- Job: carries everything in a desktop teaching robot and holds it to the desk. 3,000 a year.
- Datum: the pedestal's centre, x sideways, y to the rear.
- Pedestal, 71.6 mm square: M2.5 threads at (±22.5, ±30.4) and (±30.4, ±22.5); locating tongues 1.7 × 1.52 mm, 1.5 mm long, at (±31.15, ±35.04) and (±35.04, ±31.15).
- Computer posts, M2.5: x 48.9 and −0.1, y 53.8 and 111.8.
- Battery box: M2.5 bolts at (−26.3, 68.2) and (−26.3, 118.2). Its cover spans x −48.3 to −4.3, y 48.7 to 137.7, corner radius 1.5.
- Four suction cups, 30 mm across and 4.5 mm high, with 6 mm M4 studs and nuts 8.1 mm over corners.
- Desk space: 160 × 260 mm.
- Load: 1.47 N m of tipping when the arm stalls. The robot weighs 680 g.
- Sheet stock: 1.21, 1.52 and 1.9 mm. Indoors, dry.

The plate has to join three assemblies and spread the cups. Weight alone resists about 0.3 N m, so the cups must hold the rest of a stall and belong at the corners.

I cut it flat by laser from 1.9 mm 5052, the thickest stock, and anodise it. With no folds, every hole position comes from one cut. It measures 190 × 115 mm. The cups sit at (±47, −41) and (±52.5, 139), so the footprint over them is 135 × 210 mm. At the rear right, the nut clears the battery cover's corner by 0.8 mm however it is turned. Beside the pedestal the plate narrows to 93 mm.

Screw holes are 2.9 mm for M2.5 and 4.5 mm for the studs. Round 2.5 mm holes take the tongues, whose diagonal is 2.3 mm. The tongues end 0.4 mm short of the underside.

CAD program (build123d, mm):

```python
"""Base plate."""

from build123d import *

SHEET = 1.52
PLATE_T = 1.9
CLEAR = {2: 2.4, 2.5: 2.9, 3: 3.4, 4: 4.5}
FRONT_CUP, REAR_CUP, EAR_R = (47, -41), (52.5, 139), 5  # the rear nuts clear the battery cover at any angle
PLATE_WAIST, WAIST_FROM, WAIST_TO, WIDE_FROM = 46.5, -28, 34, 49
CUPS = [(side * x, y) for x, y in (FRONT_CUP, REAR_CUP) for side in (1, -1)]
PEDESTAL = 71.6
NOTCH_W = 32
TAB_W = 13
RELIEF_W = 1.3
TAB_HOLE, TAB_HOLE_IN = 22.5, 5.4
TAB_END = NOTCH_W / 2 + TAB_W
TONGUE_W = 1.7
TONGUE_HOLE = 2.5
TONGUE_X = TAB_END + RELIEF_W + TONGUE_W / 2
WALL_AT = [Rot(0, 0, 90 * k) * Pos(0, -PEDESTAL / 2) for k in range(4)]
WALL_SCREWS = [tuple((wall * Pos(x, TAB_HOLE_IN)).position)[:2] for wall in WALL_AT for x in (TAB_HOLE, -TAB_HOLE)]
PI_CORNER = (52.4, 50.3)  # far enough behind the pedestal for the card to leave its socket
PI_HOLES = [(3.5 + a * 58, 3.5 + b * 49) for a in (0, 1) for b in (0, 1)]
BOX_AT = (-26.3, 93.2)
TRAY_SCREW_Y = 25


def mirrored(points):
    """A closed outline from its half on +x."""
    return points + [(-x, y) for x, y in reversed(points)]


front, rear = FRONT_CUP[1] - EAR_R, REAR_CUP[1] + EAR_R
ear, wide = FRONT_CUP[0] + EAR_R, REAR_CUP[0] + EAR_R
with BuildPart() as plate:
    with BuildSketch() as outline:
        Polygon(*mirrored([(ear, front), (ear, FRONT_CUP[1] + EAR_R), (PLATE_WAIST, WAIST_FROM), (PLATE_WAIST, WAIST_TO), (wide, WIDE_FROM), (wide, rear)]), align=None)
        fillet(outline.vertices(), EAR_R)
    extrude(amount=PLATE_T)
    with Locations(*CUPS):
        Hole(CLEAR[4] / 2)
    with Locations(*WALL_SCREWS, *[(PI_CORNER[0] - y, PI_CORNER[1] + x) for x, y in PI_HOLES]):
        Hole(CLEAR[2.5] / 2)
    with Locations(*[(BOX_AT[0], BOX_AT[1] + y) for y in (TRAY_SCREW_Y, -TRAY_SCREW_Y)]):
        Hole(CLEAR[2.5] / 2)  # for the battery box
    with Locations(*[wall * Pos(x, SHEET / 2) for wall in WALL_AT for x in (TONGUE_X, -TONGUE_X)]):
        Hole(TONGUE_HOLE / 2)

result = plate.part
```
